People carry a 79 kg bench machine by its base. A handle on each side wall lets them steady it on the way.

Requirements:
- It mounts on a vertical steel wall with two M5 screws, 100 mm apart on a level line, into nuts in the wall.
- It takes a pull of 100 N in any direction, at the grip.
- A gloved hand must fit round the grip.
- It may stand out up to 72 mm from the wall. The wall is free for 80 mm above and below the screws.
- It is touched daily and wiped with cleaner.
- 300 are needed a year, and no special tooling is paid for.

Hands and cleaner wear off a coating, so I bend the handle from 8 mm stainless 304 rod and polish it. It then needs no feet or welds: each end is pressed flat to 15.7 × 3.2 mm, which keeps the rod's area, and pierced for its M5 screw.

From the flats the rod rises along the wall, then leans out at 70° to it. The grip has 35 mm of air behind it, enough for gloved fingers. A large man's hand is about 97 mm broad and a glove adds about 10 mm, but legs straight above the screws would leave only 92 mm between them, some 15 mm too narrow. So each flat is turned about its screw, and the rod's rise leans 33° outward along the wall. That sets the legs 121 mm apart, and the screws stay where they are. It stands out 43 mm in all. Every bend has a 12 mm centreline radius.

The weakest place is the flat at its hole. It has (15.7 − 5.5) × 3.2²/6 = 17 mm³. Half of 100 N, pulling outward and down at a lever of 51 mm, gives about 150 MPa there, against a yield strength of about 210 MPa.

CAD program (CadQuery, mm):

```python
"""Handle. Its flattened ends lie on y = 0, their holes at z = 0."""

import math
import cadquery as cq

CLEAR = {3: 3.4, 4: 4.5, 5: 5.5, 6: 6.6, 8: 9}
HANDLE_SPAN = 100
HANDLE_BAR = 8
HANDLE_BEND = 12
HANDLE_LEAN = 70
HANDLE_SPLAY = 33  # each end is turned outward about its screw, so that a gloved hand fits between the legs
HANDLE_LEG = 16
HANDLE_FLAT = (1.96 * HANDLE_BAR, 0.4 * HANDLE_BAR, 14)
HANDLE_TAPER = 1.2 * HANDLE_BAR
HANDLE_RISE = HANDLE_FLAT[2] + HANDLE_TAPER + 1  # straight from each end to its first bend

wide, thick, long = HANDLE_FLAT
lean, splay, half, r = math.radians(HANDLE_LEAN), math.radians(HANDLE_SPLAY), HANDLE_SPAN / 2, HANDLE_BAR / 2
tangent = HANDLE_BEND * math.tan(math.acos(math.cos(lean) * math.cos(splay)) / 2)
root, knee, leg = long / 2 + HANDLE_TAPER, HANDLE_RISE - long / 2 + tangent, tangent + HANDLE_LEG + HANDLE_BEND


def on_rise(side, run):
    return (side * (half + run * math.sin(splay)), -r, run * math.cos(splay))


spread, _, top = on_rise(1, knee)
grip = (-r - leg * math.sin(lean), top + leg * math.cos(lean))

# one flat and its taper, upright, with the screw's axis through the origin
taper = (
    cq.Workplane("XY", origin=(0, -thick / 2, long / 2))
    .rect(wide, thick)
    .workplane(offset=HANDLE_TAPER)
    .center(0, thick / 2 - r)
    .circle(r)
    .loft(ruled=True)
)
end = cq.Workplane("XY").box(wide, thick, long).translate((0, -thick / 2, 0)).union(taper)

path = cq.Wire.makePolygon(
    [
        cq.Vector(*p)
        for p in (
            on_rise(-1, root),
            on_rise(-1, knee),
            (-spread, *grip),
            (spread, *grip),
            on_rise(1, knee),
            on_rise(1, root),
        )
    ]
).fillet(HANDLE_BEND)
start = cq.Plane(
    origin=on_rise(-1, root),
    xDir=(math.cos(splay), 0, math.sin(splay)),
    normal=(-math.sin(splay), 0, math.cos(splay)),
)
handle = cq.Workplane(start).circle(r).sweep(path, transition="transformed")
for side in (-1, 1):
    handle = handle.union(
        end.rotate((0, 0, 0), (0, 1, 0), side * HANDLE_SPLAY).translate((side * half, 0, 0))
    )

holes = cq.Workplane("XZ").pushPoints([(-half, 0), (half, 0)]).circle(CLEAR[5] / 2).extrude(thick)

result = handle.cut(holes)
```
